A small quadcopter holds its height by an air-pressure sensor on its circuit board. Gusts from the rotors and stray light upset the reading, so the sensor needs an enclosure that still passes slow changes of pressure.

Measure from the board's top face, at the sensor's centre. A round wall hangs from the roof above and ends 2 mm over the board; it is 8.8 mm across outside and 7.3 mm inside, and closed at its top. Two posts, 1.8 mm in diameter, stand on the board 5.6 mm to either side and 4.1 mm forward. Nothing may touch the sensor or enter a 4 mm circle round its centre.

The part is fitted by hand before the board goes in, and must stay put while the board is turned over. Dry rooms; 100,000 a year.

Open-cell foam does both jobs: it slows a gust but lets the still air's pressure through. It must be black, as pale foam would let stray light in to the sensor. A flat ring is all the shape it needs, so I cut it on a steel-rule die from self-adhesive strip, and its own glue holds it when the board is turned over.

The hole is 5 mm, which keeps the glue 0.5 mm outside the forbidden circle. The outside is 11 mm. The hanging wall then lands near the middle of the ring's width, with about 1.1 mm of foam on either side of it for a pad stuck down a little off centre. The posts leave a free radius of 6.0 mm, so the ring clears them by 0.5 mm.

At 3 mm thick the foam is squeezed to 2 mm under the wall. That third of its height closes the joint and takes up the tolerances of board and roof.

CAD program (build123d, mm):

```python
"""Barometer pad."""

from build123d import *

PAD_D = 11
PAD_HOLE = 5
PAD_T = 3

with BuildPart() as pad:
    with BuildSketch():
        Circle(PAD_D / 2)
        Circle(PAD_HOLE / 2, mode=Mode.SUBTRACT)
    extrude(amount=PAD_T)

result = pad.part
```
